- For pushing and steering a medical cart of about 110 kg; one on each side.
- Sits in a long recess of the cart's flank: floor 7 mm below the flank, 38 mm high with round ends, ends centred 166 mm apart.
- Held by two M6 × 20 screws with 12 mm washers, 1.6 mm thick, at those centres. Behind the recess floor come 3 mm of plastic skin and a 6 mm steel plate with the threads.
- Pull: 200 N at the middle, outward.
- A hand must get round it; it may stand out up to 30 mm from the flank.
- Wiped with disinfectant.
- 400 a year.

Four hundred small curved pieces a year don't earn a mould, so the handle is printed from PA12 powder and painted.

Two round pads, 34 mm across, fit the recess with 2 mm to spare above and below. The grip bows out from them. At its middle it is 12 mm thick and 20 mm high, and it stands 29.5 mm out from the flank, within the 30 mm allowed. Over its middle 90 mm it leaves at least 24 mm behind it for a large hand, whose four fingers are some 90 mm wide and over 20 mm thick at the joints. A rounder bow that stands 26 mm out would be too tight: it leaves 21 mm at the middle, and only 18 mm at 35 mm from there.

Taken as a freely supported bar, 200 N over 166 mm gives 8.3 N m and roughly 25 MPa in the grip's middle section, about half of what PA12 bears. The solid pads make it stiffer than that. Where the grip slopes down to the pads it is some 10 mm thick across the slope, but the load gives only about 10 MPa there.

The screw heads are sunk 6 mm deep in 12.5 mm holes and clamp 9 mm of nylon. With washer and skin, an M6 × 20 then still reaches through the steel plate's full 6 mm.

CAD program (build123d, mm):

```python
"""Handle. Its pads stand on z = 0."""

import math
from bisect import bisect
from dataclasses import dataclass
from itertools import accumulate
from build123d import *

LEAD = 0.5  # lead-in chamfers
HANDLE_SPAN = 166
HANDLE_PAD = 34
HANDLE_ROWS = [(-83, 1, 12, 13, 3), (-62, 12, 27, 14, 3), (-46, 24, 36, 11, 3), (0, 24.5, 36.5, 10, 3), (46, 24, 36, 11, 3), (62, 12, 27, 14, 3), (83, 1, 12, 13, 3)]  # the middle 90 leaves at least 24 behind it for the fingers
DOWN = (Align.CENTER, Align.CENTER, Align.MAX)


def turned(points, at=Plane.XY, mode=Mode.ADD):
    """Revolves a half section of (diameter, z) points about the plane's z; a third number chamfers that corner, or rounds it if it is negative."""
    with BuildSketch(Plane(at.origin, at.x_dir, -at.y_dir), mode=Mode.PRIVATE) as half:
        Polygon(*[(p[0] / 2, p[1]) for p in points], align=None)
        for d, z, size in (p for p in points if len(p) > 2):
            corner = half.vertices().sort_by_distance((d / 2, z, 0))[0]
            chamfer(corner, size) if size > 0 else fillet(corner, -size)
    return revolve(half.sketch, Axis(at.origin, at.z_dir), mode=mode)


def section(x, y0, y1, half, n):
    """The grip's outline across X: y0 to y1 wide, 2 x half high; n is 2 for an ellipse and more for a fuller one. Both sides lean in by 2 degrees from z = 0."""
    y, wide, lean, edges = (y0 + y1) / 2, (y1 - y0) / 2, math.tan(math.radians(2)) * half, []
    turns = [k * math.pi / 400 for k in range(401)]
    rise = [abs(math.sin(t)) ** (2 / n) if 0 < k < 400 else 0 for k, t in enumerate(turns)]
    for high in (half, -half):
        fine = [Vector(x, y + (wide - lean * r) * math.copysign(abs(math.cos(t)) ** (2 / n), math.cos(t)), high * r) for t, r in zip(turns, rise)]
        run = [0, *accumulate((b - a).length for a, b in zip(fine, fine[1:]))]
        spots = [(bisect(run, s := run[-1] * k / 12) - 1, s) for k in range(1, 12)]
        points = [fine[0], *(fine[i] + (fine[i + 1] - fine[i]) * ((s - run[i]) / (run[i + 1] - run[i])) for i, s in spots), fine[-1]]
        ways = [Vector(0, -lean, way * high).normalized() * (run[-1] / 12) for way in (1, -1)]
        edges.append(Edge.make_spline(points, ways, parameters=list(range(13)), scale=False))
    return Wire(edges)


def row_at(rows, x):
    """The row at x, on curves that pass through the given rows and never overshoot them."""
    rates = [[(v - u) / (b[0] - a[0]) for u, v in zip(a, b)] for a, b in zip(rows, rows[1:])]
    slopes = [rates[0], *([2 * p * q / (p + q) if p * q > 0 else 0 for p, q in zip(a, b)] for a, b in zip(rates, rates[1:])), rates[-1]]
    k = min(max(bisect([r[0] for r in rows], x) - 1, 0), len(rows) - 2)
    h = rows[k + 1][0] - rows[k][0]
    t = (x - rows[k][0]) / h
    return [(1 + 2 * t) * (1 - t) ** 2 * a + t * (1 - t) ** 2 * h * p + t * t * (3 - 2 * t) * b + t * t * (t - 1) * h * q for a, b, p, q in zip(rows[k], rows[k + 1], slopes[k], slopes[k + 1])]


def beam(rows, wall=0.0, span=None, count=20):
    """A smooth solid along X through rows, or the room inside that wall."""
    x0, x1 = span or (rows[0][0], rows[-1][0])
    wires = []
    for k in range(count):
        x, y0, y1, half, n = row_at(rows, x0 + (x1 - x0) * k / (count - 1))
        before, after = row_at(rows, x - 1), row_at(rows, x + 1)
        inset = [wall * math.hypot(1, (after[i] - before[i]) / 2) for i in (1, 2, 3)]
        wires.append(section(x, y0 + inset[0], y1 - inset[1], half - inset[2], n))
    return Solid.make_loft(wires)


PITCH = {2: 0.4, 2.5: 0.45, 3: 0.5, 4: 0.7, 5: 0.8, 6: 1, 8: 1.25, 12: 1.75}
CLEAR = {2: 2.4, 2.5: 2.9, 3: 3.4, 4: 4.5, 5: 5.5, 6: 6.6, 8: 9}


@dataclass
class Holes:
    """Like holes, each from its place along -z. kind: drilled (through), stopped, reamed, pocket (with a flat floor), tapped (through) or blind (tapped, and drilled three pitches deeper)."""

    places: list
    d: float
    depth: float
    kind: str = "drilled"
    sink: float = 0
    counterbore: tuple = ()
    fine: float = 0  # a pitch that isn't the coarse one


def drilled(*groups):
    for holes in groups:
        with Locations(*holes.places):
            Cylinder(holes.d / 2, holes.depth, align=DOWN, mode=Mode.SUBTRACT)
            if holes.kind == "blind":
                Cylinder((holes.d - PITCH[holes.d]) / 2, holes.depth + 3 * PITCH[holes.d], align=DOWN, mode=Mode.SUBTRACT)
            if holes.kind == "reamed":
                Cylinder(holes.d / 2 - 0.1, holes.depth + 0.5, align=DOWN, mode=Mode.SUBTRACT)
            if holes.kind in ("stopped", "reamed"):  # the drill's point
                r, floor = (holes.d / 2, holes.depth) if holes.kind == "stopped" else (holes.d / 2 - 0.1, holes.depth + 0.5)
                with Locations((0, 0, -floor)):
                    Cone(0, r, 0.6 * r, align=DOWN, mode=Mode.SUBTRACT)
            if holes.sink:
                with Locations((0, 0, LEAD)):
                    Cone(holes.d / 2, holes.sink / 2 + LEAD, (holes.sink - holes.d) / 2 + LEAD, align=DOWN, mode=Mode.SUBTRACT)
            if holes.counterbore:
                Cylinder(holes.counterbore[0] / 2, holes.counterbore[1], align=DOWN, mode=Mode.SUBTRACT)


def handle_screws(z):
    return [Pos(side * HANDLE_SPAN / 2, 0, z) for side in (-1, 1)]


with BuildPart() as handle:
    add(beam(HANDLE_ROWS).rotate(Axis.X, 90))
    split(bisect_by=Plane.XY.offset(0.5))  # near its ends the loft swings below its rows; the cut lies inside the pads, which stand flat
    for at in handle_screws(0):
        turned([(0, 0), (HANDLE_PAD, 0), (HANDLE_PAD - 2, 15, -5), (0, 15)], Plane(at))
    drilled(Holes(handle_screws(25), CLEAR[6], 25, counterbore=(12.5, 16)))

result = handle.part
```
